Fitters need to see when a robot's gripper flange stands at zero. A fixed mark already sits on the housing above it: 18 mm wide, its face 92.5 mm from the turning axis, its lower end 35 mm above the flange's tool face. Design the mark that turns with the flange and lines up with it.

The steel flange is 160 mm across and 32 mm thick. It has a flat 77 mm from the axis, which begins 15 mm above the tool face and runs to the top. A groove 1 mm deep runs round the rim at the flat's lower end, which leaves a 2 mm ledge underneath. The flat may be drilled.

The moving mark passes under the fixed one at up to 290 degrees a second and must not touch it. Cartons and sacks may brush against it. We need 200 a year.

The two marks are compared by eye, so their faces should lie close together. A block 16 mm thick on the flat brings its face to 93 mm from the axis, within half a millimetre of the fixed mark.

It is 24 mm wide against 18, so a step of 3 mm shows on each side at zero. Unequal steps are easy to see. The block is 16 mm high and stands on the flat's ledge, which keeps it square. Its top lies at 31 mm, 4 mm under the fixed mark.

Two M4 screws, 12 mm apart, hold it. Their heads sink 4.5 mm, so nothing catches on a sack. The four corners of its face have a radius of 2 mm for the same reason.

The block is milled from C45 bar, turned over and faced to height, then tumbled and blackened. A casting or a stamping would need a tool for 200 small blocks a year.

The model, in CadQuery:

```python
"""Zero mark, drawn lying on its back: z = 0 is the face on the flange's flat, and z points out from the turning axis.
x runs across the mark and y along its height; the origin lies 23 mm above the tool face."""

import cadquery as cq

CLEAR = {3: 3.4, 4: 4.5, 5: 5.5, 6: 6.6, 8: 9, 10: 11, 12: 13.5, 16: 17.5, 20: 22}
SINK = {4: 8, 5: 10, 6: 11, 8: 14.5, 10: 17.5, 12: 20, 16: 25}

ZERO_MARK = (24, 16, 16)
ZERO_SCREWS = [(-6, 0), (6, 0)]

result = (
    cq.Workplane("XY")
    .box(*ZERO_MARK, centered=(True, True, False))
    .edges("|Z")
    .fillet(2)
    .faces(">Z")
    .workplane(origin=(0, 0, ZERO_MARK[2]))
    .pushPoints(ZERO_SCREWS)
    .cboreHole(CLEAR[4], SINK[4], 4.5)
)
```
